Inside the tail of a square arm tube sits a removable frame with rope sheaves. Its bottom member is yours.

Positions run along the arm from the slew axis, minus toward the tail. The tube is 142 mm wide inside, with 4 mm inner corners and a 4 mm floor. The floor has four 9 mm holes at −175 and −110, 58 mm either side of the middle; further forward it is covered from below. Two upright steel plates, 10 mm thick with inner faces 79 mm apart, stand on your part from −182 to −5. A rope anchor plate, 36 mm wide, stands across it from 100 to 110, centred 27 mm off the middle. Midway between the uprights, at −55, turns a 96 mm sheave for two 3 mm ropes. Its rim comes down to 9 mm above the tube's floor, and your part must keep slack ropes in its grooves there without touching it.

At worst the ropes pull the frame forward with 6.6 kN and tip it forward with 490 N·m about the tube's floor. The frame slides in from the tail. 60 a year.

All fixings must lie near the tail, while the ropes try to tip the frame forward. The answer is a long toe: the plate runs from −190 to 120, so it bears on the tube's floor far ahead of its screws. About the front edge the screws have levers of 295 and 230 mm, and the rear pair sees only about 0.5 kN each.

I make it 8 mm thick. An M8 × 12 screw through the 4 mm floor then fills the thread and ends flush. The sheave's rim clears the plate by 1 mm, too little for a slack 3 mm rope to slip out; a thicker plate would soon rub on it. If the toe's whole reaction, 1.8 kN, falls on its front edge, the plate bends at the uprights' front end with 228 N·m, or 162 MPa, within S235's yield.

The width is 132 mm, which leaves 5 mm a side in the tube for sliding in. Corners are rounded to 6 mm. It is laser-cut, tapped, and zinc plated with the welded frame.

The model, in CadQuery:

```python
"""Cassette foot."""

import cadquery as cq

CASSETTE_X = (-190, 120)
CASSETTE_W = 132
CASSETTE_FOOT_T = 8
CASSETTE_SCREWS = [(x, y) for x in (-175, -110) for y in (-58, 58)]

result = (
    cq.Workplane("XY")
    .center(sum(CASSETTE_X) / 2, 0)
    .rect(CASSETTE_X[1] - CASSETTE_X[0], CASSETTE_W)
    .extrude(CASSETTE_FOOT_T)
    .edges("|Z")
    .fillet(6)
    .faces(">Z")
    .workplane(origin=(0, 0, CASSETTE_FOOT_T))
    .pushPoints(CASSETTE_SCREWS)
    .hole(8)
)
```
